This cover closes a battery box directly behind a drone's passenger: it must hold back flame and hot gas if a lithium cell fails, and shed water dripping from above. From the rear face of the box's front wall, y aft, and the box floor, z up, it rests on side rims at z = 313 whose outer faces are at x = ±238.5 and inner edges at ±220.5; the wall has a lip 21.5 mm deep with its underside at z = 313.7, a tail panel stands at y = 510, and battery handles reach z = 310. M4 threads wait in the rims at x = ±228.5, y = 255 and 400; it must come off from the rear for battery changes, twelve are needed a year, and mass counts.

Fire decides the material. Aluminium melts at around 650 °C, which a burning lithium cell can exceed, so I take 304 stainless, which also stands rain without paint, though salt water pits it. Steel is heavy, so the sheet is only 0.4 mm thick; the cover weighs about 0.8 kg.

The front edge slides under the wall's lip, where 0.4 mm of sheet has a 0.7 mm gap. That holds the whole front down without screws, but doesn't hold it up: taken as a strip on rims 441 mm apart, the bare sheet would sag about 13 mm under its own weight, and let flame out and water in right behind the passenger. So a 10 x 10 mm angle of the same sheet is spot-welded across its top from side to side at y = 25 to 35, just behind the lip; that cuts the sag there to under 0.3 mm and adds 30 g. Four M4 screws through 4.5 mm holes hold the sides, so with the tail panel off, removal takes four screws and a pull to the rear.

So thin a sheet is limp at its free rear edge, and I fold that edge down by about 20 mm. The fold is 437 mm wide and drops between the side rims with 2 mm to spare on each side. It ends 2 mm short of the tail panel, and left open that would be a slot 477 mm long through which flame and hot gas can pass. To close it, I ask the tail panel's designer for a ceramic-fibre tape, 20 mm wide and 3 mm thick: glued inside the panel from x = -238.5 to 238.5, at z = 298 to 318, it is pressed against the fold and the ends of the rims, and reaches 5 mm above the rims so that it can't miss their thin ends. The corners are rounded to 4 mm for the hands that slide it.

The part in OpenSCAD (millimetres):

```openscad
/* Pack lid.
   It shuts the batteries and their plugs off from the passenger, and sheds what drips from above.
   Here z = 0 is its underside, 313 above the box floor. */

$fn = 96;

TAIL = [275, 600];
PACK_SIZE = [115, 440, 280];
PACK_PITCH = 118;
PACK_FRONT = 90;
PACK_PLAY = 3;
PACK_LIP = 20;
PACK_CHEEK_T = 1;
PACK_RIM = 16;
PACK_GAP = 2;
FIRE_T = 0.4;
FIRE_SCREW_Y = [255, 400];
FIRE_SCREW_IN = 10;
// legs of the angle that holds the front edge up, and where it begins, behind the wall's lip
FIRE_ANGLE = 10;
FIRE_ANGLE_Y = 25;
CLEAR_M4 = 4.5;
SIDES = [1, -1];

PACK_BOX_HALF = 1.5 * PACK_PITCH + PACK_SIZE[0] / 2 + PACK_PLAY + PACK_CHEEK_T;
PACK_BOX_L = TAIL[1] - PACK_FRONT - PACK_GAP;

rear = PACK_BOX_L - 2 * FIRE_T;
inner = PACK_BOX_HALF - 2 * PACK_CHEEK_T - PACK_RIM - PACK_GAP;
eps = 0.01;

// Holes under the screw seats.
module drill(diameter, depth)
    for (s = SIDES, y = FIRE_SCREW_Y)
        translate([s * (PACK_BOX_HALF - FIRE_SCREW_IN), y, FIRE_T - depth])
            cylinder(d = diameter, h = depth + eps);

// One flat of a sheet, from y = 0; its near and far corners are rounded by the given radii.
module panel(half, length, t, near = 0, far = 0)
    linear_extrude(t)
        hull()
            for (s = SIDES) {
                corner(s * half, 0, -s, 1, near);
                corner(s * half, length, -s, -1, far);
            }

// A corner of an outline; dx and dy point into the sheet.
module corner(x, y, dx, dy, r)
    if (r > 0)
        translate([x + dx * r, y + dy * r]) circle(r);
    else
        translate([min(x, x + dx), min(y, y + dy)]) square(1);

// The bend down along an edge; the inner radius is one thickness.
module bend(half, t)
    translate([-half, 0, 0])
        rotate([90, 0, 90])
            linear_extrude(2 * half)
                polygon([
                    [-eps, t],
                    for (a = [90 : -360 / $fn : 0]) [2 * t * cos(a), -t + 2 * t * sin(a)],
                    [2 * t, -t - eps],
                    [t, -t - eps],
                    for (a = [0 : 360 / $fn : 90]) [t * cos(a), -t + t * sin(a)],
                    [-eps, 0]
                ]);

// A bend with a plain flap.
module flange(half, t, height) {
    bend(half, t);
    translate([0, t, -t])
        rotate([-90, 0, 0])
            panel(half, height, t, far = 4);
}

module pack_lid()
    difference() {
        union() {
            translate([0, PACK_GAP, 0])
                panel(PACK_BOX_HALF, rear - PACK_GAP, FIRE_T, near = 4, far = 4);
            translate([0, rear, 0])
                flange(inner, FIRE_T, PACK_LIP);
            // The angle is spot-welded on top; its bend is drawn square
            translate([0, FIRE_ANGLE_Y, FIRE_T])
                panel(PACK_BOX_HALF, FIRE_ANGLE, FIRE_T);
            translate([0, FIRE_ANGLE_Y + FIRE_T, FIRE_T])
                rotate([90, 0, 0])
                    panel(PACK_BOX_HALF, FIRE_ANGLE, FIRE_T, far = 4);
        }
        drill(CLEAR_M4, 3);
    }

pack_lid();
```
